The robot's suction fan is its loudest part. It stands on the deck and blows 15 l/s out round itself. Design a cover that quietens this air and lets it out rearward, toward vents in the shell. The whole robot must stay below 70 dB(A).

Measure from the fan's axis and the deck's top face. In its rubber sleeve the fan is 73 mm across. Its top is 48 mm across and 67 mm up, and has a plug 19 mm across its corners that must be reached from above. A 12 mm foam pad will be stuck under the roof and should press on the fan's top.

Tapping screws of 2.9 mm come up through the deck 39 mm to each side, 31 mm ahead and 32 mm behind, and stand 6.5 mm out of it.

The room is 50 mm to each side and 41.5 mm ahead at the deck, and these limits lean inward by 1 degree going up. It ends 90 mm behind. Keep below 100 mm.

Shrill sound goes straight where air can be made to turn, so the housing is a box with a short maze behind the fan. I mould it in ABS, open at the deck, with 2.5 mm walls that lean 1 degree like the space round it.

It is 98 mm wide, 119 mm long and 78 mm high. Two full-height baffles stand 45 and 60 mm behind the fan's axis, one from each side, and overlap by 36 mm, so there is no straight way through. Below about 6 kHz half a wave is longer than the 28 mm gaps beside them are wide, and the sound turns with the air: the maze does little against it. The opening in the rear wall is about 42 x 62 mm: 15 l/s leave at only 6 m/s, which adds little noise. The air is fastest between the baffles, where the way is 13 mm wide and it runs at 15 m/s; most of its own noise arises there. None of this shows that the robot stays below 70 dB(A): measure one with a printed housing before the mould is cut.

The roof lies so that the foam is squeezed 3.5 mm on the fan's top. That closes the 22 mm hole above the plug.

Four screw bosses run from roof to deck. They are cored from above, so that thick plastic doesn't sink.

CAD program (build123d, mm):

```python
"""Fan housing, in the robot's coordinates: the fan's axis is at x = 0, y = 108, the deck's top face at z = 156, and ahead is -y."""

import math
from build123d import *

R = 210
THIN = 2.5
DRAFT = 0.6
SHUT_OFF = 3.5
COVE, ROOT = THIN / 2, 0.7  # radii in the mouldings' inside corners, and at the roots of their ribs and bosses
PLATE = 3
DECK = 153
DECK_TOP = DECK + PLATE
FAN_Y = 108
MUFFLER_FRONT = 67
MUFFLER_REAR = 186
MUFFLER_TOP = 234
TOP, FRONT, SIDE = Plane.XY, Plane.XZ, Plane.YZ
UP = (0, 0, 1)
DOWN = (0, 0, -1)
CUT = Mode.SUBTRACT
SIDES = (-1, 1)


def sin(degrees):
    return math.sin(math.radians(degrees))


def tan(degrees):
    return math.tan(math.radians(degrees))


def rect(u0, u1, v0, v1, r=0):
    return [(u0, v0, r), (u1, v0, r), (u1, v1, r), (u0, v1, r)]


def pairs(*points):
    """Each point on the left and on the right."""
    return [(s * p[0], *p[1:]) for p in points for s in SIDES]


def spots(z, way, points):
    """Seats of screw heads at one height, facing up or down."""
    return [((x, y, z), way) for x, y in points]


MUFFLER_BOSSES = pairs((39, MUFFLER_FRONT + 10), (39, 140))
PILOT_29 = 2.3


def strokes(corners, grow=0):
    """Lines and arcs of an outline given by (u, v, corner radius), moved outward by grow."""
    points = [Vector(c[0], c[1]) for c in corners]
    hand = math.copysign(1, sum(a.cross(b).Z for a, b in zip(points, points[1:] + points[:1])))
    turns = []
    for k, p in enumerate(points):
        a, b = (p - points[k - 1]).normalized(), (points[(k + 1) % len(points)] - p).normalized()
        angle = math.atan2(a.cross(b).Z, a.dot(b))
        p = p + Vector(a.Y + b.Y, -a.X - b.X) * (hand * grow / (1 + a.dot(b)))
        r = max(corners[k][2] + grow * hand * math.copysign(1, angle), 0.4) if corners[k][2:] and corners[k][2] else 0
        reach = r * math.tan(abs(angle) / 2)
        turns.append((p - a * reach, p + (b - a).normalized() * (r / math.cos(angle / 2) - r), p + b * reach) if r else (p,))
    runs = []
    for turn, following in zip(turns, turns[1:] + turns[:1]):
        runs += [turn] * (len(turn) == 3) + [(turn[-1], following[0])] * ((turn[-1] - following[0]).length > 1e-4)
    return runs


def outline(corners, plane=TOP, offset=0, grow=0):
    lifted = [[plane.from_local_coords((p.X, p.Y, offset)) for p in run] for run in strokes(corners, grow)]
    return Wire([Edge.make_line(*run) if len(run) == 2 else Edge.make_three_point_arc(*run) for run in lifted])


def prism(corners, plane, a, b, draft=0, grow=0):
    """An outline swept from a to b along the plane's normal; with draft it narrows toward b."""
    if draft:
        return Solid.make_loft([outline(corners, plane, a, grow), outline(corners, plane, b, grow - abs(b - a) * tan(draft))], ruled=True)
    return Solid.extrude(Face(outline(corners, plane, a, grow)), plane.z_dir * (b - a))


def rod(at, way, d, length, draft=0):
    start = Plane(at, z_dir=way)
    return Solid.make_cone(d / 2, d / 2 - length * tan(draft), length, start) if draft else Solid.make_cylinder(d / 2, length, start)


def bosses(places, d, length, draft=0, mode=Mode.ADD):
    add([rod(at, way, d, length, draft) for at, way in places], mode=mode)


def bores(places, d, length, draft=0):
    bosses(places, d, length, draft, CUT)


def holes(places, d, reach=8):
    """Through holes on the screws' axes."""
    bores([(Vector(at) - Vector(way) * reach, way) for at, way in places], d, 2 * reach)


def inside_corners(piece, where=lambda p: True):
    """The sharp hollow edges of a moulding whose middles lie there."""
    sides = {}
    for face in piece.faces():
        for edge in face.edges():
            sides.setdefault(edge, []).append((face, edge))
    found = []
    for (first, edge), (second, _) in (pair for pair in sides.values() if len(pair) == 2 and where(pair[0][1] @ 0.5)):
        if first.normal_at(edge @ 0.5).cross(second.normal_at(edge @ 0.5)).dot(edge % 0.5) < -sin(50):
            found.append(edge)
    return found


def tub(corners, plane, a, b, draft, grow, radius):
    """A drafted prism whose edges are rounded at b."""
    solid = prism(corners, plane, a, b, draft, grow)
    return solid.fillet(radius, solid.faces().sort_by(Axis(plane.origin, plane.z_dir * (b - a)))[-1].edges())


MUFFLER, FAN_PLUG_WAY = rect(-49, 49, MUFFLER_FRONT, MUFFLER_REAR, 6), 22  # the fan's VH plug is 19 across its corners


def muffler_room():
    return tub(MUFFLER, TOP, DECK_TOP, MUFFLER_TOP - THIN, 1, -THIN, COVE)


def muffler_exhaust():
    """The opening in the rear wall; outside the wall it runs out in a wedge."""
    top, lean = MUFFLER_TOP - 16, tan(SHUT_OFF)
    wedge = [(MUFFLER_REAR - 6, DECK_TOP - 1), (MUFFLER_REAR + 4, DECK_TOP - 1), (MUFFLER_REAR - 0.9, top + 1), (MUFFLER_REAR - 6, top + 1)]
    opening = [(-5, DECK_TOP - 1), (41, DECK_TOP - 1), (41 - 63 * lean, top, 4), (63 * lean - 5, top, 4)]
    return prism(opening, FRONT, -MUFFLER_REAR - 5, -MUFFLER_REAR + 7) & prism(wedge, SIDE, -R, R)


def muffler_cores():
    return [rod((x, y, MUFFLER_TOP), DOWN, 5.4, MUFFLER_TOP - DECK_TOP - 11, DRAFT) for x, y in MUFFLER_BOSSES]


with BuildPart() as housing:
    add(tub(MUFFLER, TOP, DECK_TOP, MUFFLER_TOP, 1, 0, COVE + THIN))
    add(muffler_room(), mode=CUT)
    inside = tub(MUFFLER, TOP, DECK_TOP, MUFFLER_TOP - 1, 1, -1, THIN)
    add([prism(rect(x0, x1, y - 0.7, y + 0.7), TOP, DECK_TOP, MUFFLER_TOP, -0.55) & inside for x0, x1, y in ((-60, 18, 153), (-18, 60, 168))])  # staggered baffles
    bosses(spots(DECK_TOP, UP, MUFFLER_BOSSES), 6.8, MUFFLER_TOP - DECK_TOP - 1, -0.55)
    fillet(inside_corners(housing), ROOT)
    bores(spots(DECK_TOP, UP, MUFFLER_BOSSES), PILOT_29 + 0.1, 9, DRAFT)
    add(muffler_cores(), mode=CUT)
    add(muffler_exhaust(), mode=CUT)
    holes(spots(MUFFLER_TOP, UP, [(0, FAN_Y)]), FAN_PLUG_WAY, 4)  # the fan's top shuts it, against the foam

result = housing.part
```
